A sheet-metal cover is lowered by hand over delicate robot arms that clear its long walls by only 4 mm. Four upright rods, one near each corner, guide it. This part sits inside the cover and slides on a rod.

Datum: the wall's inner face is z = 0; the origin lies midway between two studs, x runs up the wall and y towards the nearest end wall.

- Two M4 studs at x = ±50 stand 14.5 mm out of the wall.
- Steel rod, 8 mm, parallel to x, centred at y = -14, z = 29.5.
- End wall at y = 21.5. Free height x ±73. Next obstacle at z = 44.
- Must not jam when the cover is held askew, and must run without grease.
- Only hand forces act; the cover's weight rests elsewhere.
- One shape for all four corners; 600 a year.

A bored guide on each of four rods would jam as soon as the cover tilts or the rods stand slightly off. I therefore let each block touch only the two outer sides of its rod, towards the side wall and the end wall. The four corners together still hold the cover in every direction.

The block is 140 mm long, 30 wide and 35 high, with an open rebate 12 wide and 10.5 deep. It leaves 1 mm to the rod on both faces, well inside the 4 mm at the arms. The length keeps the cover upright as it slides.

UHMW-PE slides on steel without grease. The section is the same from end to end, so one part fits all four corners, and it is milled from plate. The stud holes are 5 mm, opened to 12 mm above a 9 mm floor, which keeps washer and nut below the surface.

The part in CadQuery (millimetres):

```python
"""Cover runner. Its back, z = 0, lies on the cover's side wall; the rebate bears on the two outer sides of a guide rod, so that it cannot wedge"""

import cadquery as cq

ROD_D, ROD_X, ROD_Y = 8, 190, 235
COVER_W = 442
COVER_T = 1.5
RUNNER_X = COVER_W / 2 - COVER_T
RUNNER_Y = 249
RUNNER_H = 140
RUNNER_T, RUNNER_EDGES, RUNNER_PLAY, RUNNER_STUDS = 35, (-21, 9), 1, [(-50, 0), (50, 0)]
RUNNER_HOLE = 5
RUNNER_NUT_ROOM = 12
RUNNER_FLOOR = 9
RUNNER_REBATE = (ROD_Y + ROD_D / 2 + RUNNER_PLAY - RUNNER_Y, RUNNER_X - ROD_X - ROD_D / 2 - RUNNER_PLAY)

(near, far), (flank, floor) = RUNNER_EDGES, RUNNER_REBATE
runner = (
    cq.Workplane("YZ")
    .polyline([(near, 0), (far, 0), (far, RUNNER_T), (flank, RUNNER_T), (flank, floor), (near, floor)])
    .close()
    .extrude(RUNNER_H / 2, both=True)
    .faces(">Z")
    .workplane(origin=(0, 0, RUNNER_T))
    .pushPoints(RUNNER_STUDS)
    .cboreHole(RUNNER_HOLE, RUNNER_NUT_ROOM, RUNNER_T - RUNNER_FLOOR)
)

result = runner
```
